Twelve a year are needed of a corner brace for a camera-marker frame on a small robot. The frame is a beam on two short posts, all 40 x 40 mm slotted profile, and the brace sits in the inner corner between beam and post. Datum: that corner, at the middle of the profile's width.
- Both profiles have two slots, 10 mm each side of the middle, which take M4 nuts anywhere along them. Nothing but the brace joins beam and post.
- Another bracket on the post begins 36 mm below the beam.
- A hand must reach a stop button under the beam, 56 mm below its underside and 37 mm from the post.
- Worst load: a 60 N sideways push on the beam, at which the robot tips. It puts about 1.5 N m on each corner.
- Water splashes; a heat shield stands between frame and flame.

The brace must hold the beam to its post, stiffen the corner and leave room for a hand. At twelve a year, nylon powder printing gives the curved shape and deep screw pockets without tooling or several set-ups on a mill.

It runs 55 mm along the beam and 35 mm down the post, ending 1 mm above the other bracket. A hollow curve of 50 mm radius joins 6 mm thick tips and takes material away on the side of the hand. The width is 38 mm, so it stays 1 mm inside the profile's faces.

Two M4 screws go into each profile, one per slot. Their heads sit in 9 mm pockets on 5 mm of nylon. The post's pair is 21 mm below the corner, so 1.5 N m pulls each with 1.5/0.021/2 = 36 N. Over the 23 mm² under a head that is only 1.6 MPa. Tightening presses far harder: the 2 N m usual for an M4 gives about 2/(0.2 x 0.004) = 2500 N, or 109 MPa, which crushes this nylon (about 45 MPa). So these screws must be tightened to 0.4 N m only: about 500 N, or 22 MPa, and still far more than the 36 N pull.

The part in CadQuery (millimetres):

```python
"""Gusset."""

import math

import cadquery as cq

CLEAR = {3: 3.4, 4: 4.5, 5: 5.5, 6: 6.6}
SLOT_PITCH = 20
GUSSET_W, GUSSET_L, GUSSET_H, GUSSET_TIP, GUSSET_R, GUSSET_SEAT = 38, 55, 35, 6, 50, 5
GUSSET_HOLE_OUT, GUSSET_HOLE_DOWN = 32, 21

# The hollow front is an arc between the two tips, bulging towards the corner
run, drop = GUSSET_L - GUSSET_TIP, GUSSET_H - GUSSET_TIP
chord = math.hypot(run, drop)
sagitta = GUSSET_R - math.sqrt(GUSSET_R**2 - (chord / 2) ** 2)
arc_middle = (
    -(GUSSET_L + GUSSET_TIP) / 2 + sagitta * drop / chord,
    -(GUSSET_H + GUSSET_TIP) / 2 + sagitta * run / chord,
)

gusset = (
    cq.Workplane("YZ")
    .moveTo(0, 0)
    .lineTo(0, -GUSSET_H)
    .lineTo(-GUSSET_TIP, -GUSSET_H)
    .threePointArc(arc_middle, (-GUSSET_L, -GUSSET_TIP))
    .lineTo(-GUSSET_L, 0)
    .close()
    .extrude(GUSSET_W / 2, both=True)
)

# Screw holes and head clearances: two up through the top, two through the back
for plane, away, across in (("XY", -1, -GUSSET_HOLE_OUT), ("XZ", 1, -GUSSET_HOLE_DOWN)):
    places = [(x, across) for x in (-SLOT_PITCH / 2, SLOT_PITCH / 2)]
    holes = cq.Workplane(plane).pushPoints(places).circle(CLEAR[4] / 2).extrude(away * GUSSET_SEAT)
    heads = (
        cq.Workplane(plane)
        .workplane(offset=away * GUSSET_SEAT)
        .pushPoints(places)
        .circle(4.5)
        .extrude(away * GUSSET_L / 2)
    )
    gusset = gusset.cut(holes).cut(heads)

result = gusset
```
